- Right half of the cover round an inspection drone's camera and lamps; the other half meets it at x = 0.
- Datum: centre plane x = 0, rear edge y = 0, deck z = 0. The shell lies toward -x, and -y is forward.
- Camera: 18.5 mm lens ring on the centre line at z = -17, its front at y = -38.
- Lamp block: out to x = -16, below z = -26.7, lenses out to y = -32.8. Light and cooling air must pass ahead and below.
- Bracket lugs: faces at x = -18.9, M2 threads at y = -3, z = -5.5 and -28.5.
- Heat sink: lies on the inner face at x = -18.9, with M2 threads at (y, z) = (-27, -4.6), (-11.5, -4.6) and (-12.5, -33.9). Its fins stand 1.6 mm proud within y = -28.7 to -9.3 and z = -30.7 to -8.3, need open air, and may not stick out.
- Load: the 4 g heat sink in a hard landing, 6 N, and knocks.
- Quantity: 60 a year.

Sixty covers a year don't repay a mould, and the load is small, so this is PA12 printed in powder. The material stands knocks, and the process leaves the window and openings free in shape.

The wall is 1.6 mm, so the fins end flush with the outside. It also takes a countersunk M2 head, whose cone is 0.8 mm deep, with 0.8 mm left under it. All five screws go in from the side.

The window follows the fin field and has a 0.9 mm bevel outside to open it to the air. The lens hole is 19.4 mm, 0.45 mm clear all round. The shell stops 0.25 mm short of the centre plane, so two halves leave a 0.5 mm seam instead of pressing on each other.

The lower front corner is cut off at a slant, and the underside is open out to 16.45 mm from the centre. Without the slant, the side wall would stand ahead of the lamps and shade their light. The side's outer edges and the top front edge are rounded to 0.9 mm.

CAD program (build123d, mm):

```python
"""Nose shell right."""

import math
from functools import cache
from build123d import *

SCREWS = {1.6: (0.35, 3.0, 1.8, 0.26, 1.45), 2: (0.4, 3.8, 2.2, 0.3, 1.75), 3: (0.5, 5.6, 3.2, 0.35, 2.8)}
NOSE_W = 20.5
NOSE_L = 37.5
NOSE_TOP = 7.5
NOSE_BOTTOM = -38
NOSE_WALL = 1.6
CHIN = (-19, -16)  # the slant leaves the front at this z and meets the bottom at this y
LENS_Z, LENS_D = -17, 18.5
NOSE_EDGE, VENT_BEVEL = 0.9, 0.9
SEAM, SHELL_PLAY = 0.5, 0.45  # between the printed shells, and round what looks out of them
NOSE_SCREW_Y = -3
NOSE_SCREW_Z = (-5.5, -28.5)
VENT = [(-29, -8, 1), (-13, -8, 1), (-9, -12, 1), (-9, -31, 1), (-12, -31, 1), (-29, -15, 1)]
SINK_SCREWS = [(-27, -4.6), (-11.5, -4.6), (-12.5, -33.9)]
CARRIER_TOP = -26.7
LAMP_BAR = (32, 8.3)
DOWN = (Align.CENTER, Align.CENTER, Align.MAX)


def outline(corners):
    """A face through corners (x, y, radius), each rounded by its radius."""
    points = [Vector(x, y) for x, y, _ in corners]
    ends, edges = [], []
    for k, point in enumerate(points):
        back, ahead = (points[k - 1] - point).normalized(), (points[(k + 1) % len(points)] - point).normalized()
        radius, half = corners[k][2], math.radians(back.get_angle(ahead)) / 2
        run = radius / math.tan(half)
        ends.append((point + back * run, point + ahead * run))
        if radius:
            edges.append(Edge.make_three_point_arc(ends[k][0], point + (back + ahead).normalized() * (radius / math.sin(half) - radius), ends[k][1]))
    edges += [Edge.make_line(ends[k - 1][1], ends[k][0]) for k in range(len(points))]
    face = Face(Wire(edges))
    return face if face.normal_at().Z > 0 else -face


@cache
def sunk_hole(thread, depth, deeper=0):
    """What a countersunk screw needs: its clearance hole from z = 0 down, and room over its head."""
    _, head, hole, *_ = SCREWS[thread]
    mouth = head / 2 + deeper
    section = outline([(0, 1, 0), (mouth, 1, 0), (mouth, 0, 0), (hole / 2, hole / 2 - mouth, 0), (hole / 2, -depth, 0), (0, -depth, 0)])
    return Solid.revolve(Plane.XZ * section, 360, Axis.Z)


def facing(point, way):
    """The place at a point whose z axis points that way."""
    return Plane(point, z_dir=way).location


def holes(places, d, depth, mode=Mode.SUBTRACT):
    with Locations(*places):
        Cylinder(d / 2, depth, align=DOWN, mode=mode)


def sunk_holes(places, thread, depth, deeper=0):
    with Locations(*places):
        add(sunk_hole(thread, depth, deeper), mode=Mode.SUBTRACT)


def block(x, y, z, mode=Mode.ADD):
    """A box between two values on each axis."""
    with Locations((sum(x) / 2, sum(y) / 2, sum(z) / 2)):
        Box(abs(x[1] - x[0]), abs(y[1] - y[0]), abs(z[1] - z[0]), mode=mode)


def nose_screw_places(side, points):
    return [facing((side * NOSE_W, y, z), (side, 0, 0)) for y, z in points]


def make_nose_shell_left():
    with BuildPart() as shell:
        extrude(Plane.YZ * outline([(0, NOSE_TOP, 0), (-NOSE_L, NOSE_TOP, 0), (-NOSE_L, CHIN[0], 0), (CHIN[1], NOSE_BOTTOM, 0), (0, NOSE_BOTTOM, 0)]), amount=NOSE_W)
        offset(amount=-NOSE_WALL, openings=[shell.faces().sort_by(Axis.X)[0], shell.faces().sort_by(Axis.Y)[-1]], kind=Kind.INTERSECTION)
        fillet([e for e in shell.edges() if (e.center().X > NOSE_W - 0.1 and e.center().Y < -0.1) or (e.center().Y < 0.1 - NOSE_L and e.center().Z > NOSE_TOP - 0.1)], NOSE_EDGE)
        split(bisect_by=Plane.YZ.offset(SEAM / 2))
        holes([facing((0, -NOSE_L - 1, LENS_Z), (0, -1, 0))], LENS_D + 2 * SHELL_PLAY, 14)
        block((0, LAMP_BAR[0] / 2 + SHELL_PLAY), (-NOSE_L, 0), (NOSE_BOTTOM, CARRIER_TOP + 3.5), Mode.SUBTRACT)
        extrude(Plane.YZ.offset(NOSE_W) * outline(VENT), amount=-NOSE_WALL, mode=Mode.SUBTRACT)
        chamfer(shell.faces().sort_by(Axis.X)[-1].inner_wires()[0].edges(), VENT_BEVEL)
        sunk_holes(nose_screw_places(1, [*SINK_SCREWS, *[(NOSE_SCREW_Y, z) for z in NOSE_SCREW_Z]]), 2, NOSE_WALL)
    return shell.part


with BuildPart() as shell:
    mirror(make_nose_shell_left(), about=Plane.YZ)

result = shell.part
```
